- Carries a small servo motor, shaft down, on an aluminium deck and lets it slide to tension a toothed belt. The belt is retensioned in service.
- Datum: the motor's axis in its working position, on the deck's top; x points away from the driven pulley.
- Travel: 5 toward that pulley to lay the belt, 2 away from it.
- Deck: M4 threads at x -15 and 12, y ±25; a 30 hole round the shaft. M4 washers are 9 across.
- Motor: 40 square, pilot 30 x 2.5, four 4.5 holes on a 46 circle at 45°. Its M4 x 10 screws pass a 4.5 flange and a 0.9 lock washer.
- An M3 tension screw pulls along x, 3 above the deck, from a block whose face is at x 26.4.
- Load: two belt spans of 20 N, 19 below the deck's top.
- 300 a year, indoors, clean.

Outline, bore and slots are all flat shapes, so one laser cut in 6 mm stainless 304 makes them; the threads follow, then tumbling and passivation. Steel threads also stand repeated tensioning better than aluminium ones.

- **Slots:** 4.5 wide with 7 of travel, which is the 5 and 2 asked for. At y ±25 the 9 mm washers clear the motor's side by 0.5.
- **Thickness:** the motor screws enter by 10 - 4.5 - 0.9 = 4.6. In 6 mm their tips stay 1.4 above the deck, so the plate slides freely. It also leaves 1.5 of metal above and below the M3 thread in its edge.
- **Bore:** 30.3 for the 30 pilot. The play does no harm, because the belt's tension sets the distance between the axes.
- **Size:** 46 x 62 leaves 3.75 outside the slots. Drawn fully back, the plate still stands 1.4 off the block.

The belt pulls with 40 N x 19 mm = 0.76 N m of tilt, which the four clamped screws share.

The part in build123d (millimetres):

```python
"""Motor plate. The tension screw draws it along its slots until a span of the belt sounds 87 Hz, which is 20 N; then its four screws lock it."""

import math
from build123d import *

clear_d = {3: 3.4, 4: 4.5, 5: 5.5}
pilot_d = 30
motor_pcd = 46
plate_l, plate_w, plate_t, plate_r, plate_bore = 46, 62, 6, 4, pilot_d + 0.3
belt_slack, belt_take_up = 5, 2  # the plate's travel each way; the belt passes the motor pulley's flange at 4.4
plate_travel = belt_slack + belt_take_up
plate_slots = [(x, y) for x in (-13.5, 13.5) for y in (-25, 25)]
UNDER = (Align.CENTER, Align.CENTER, Align.MAX)


def facing(origin, normal):
    """A location whose z points along normal; on an upright face its y points up."""
    across = (1, 0, 0) if normal[2] else (-normal[1], normal[0], 0)
    return Plane(origin, x_dir=across, z_dir=normal).location


def circle_of(pcd, count, start=0):
    turns = [math.radians(start + k * 360 / count) for k in range(count)]
    return [(pcd / 2 * math.cos(t), pcd / 2 * math.sin(t)) for t in turns]


def bored(d, depth):
    Cylinder(d / 2, depth, align=UNDER, mode=Mode.SUBTRACT)


motor_holes = circle_of(motor_pcd, 4, 45)

with BuildPart() as plate:
    with BuildSketch():
        RectangleRounded(plate_l, plate_w, plate_r)
        Circle(plate_bore / 2, mode=Mode.SUBTRACT)
        with Locations(plate_slots):
            SlotCenterToCenter(plate_travel, clear_d[4], mode=Mode.SUBTRACT)
    extrude(amount=plate_t)
    with Locations(motor_holes):
        Hole(4 / 2)
    with Locations(facing((plate_l / 2, 0, plate_t / 2), (1, 0, 0))):
        bored(3, plate_l / 2)

result = plate.part
```
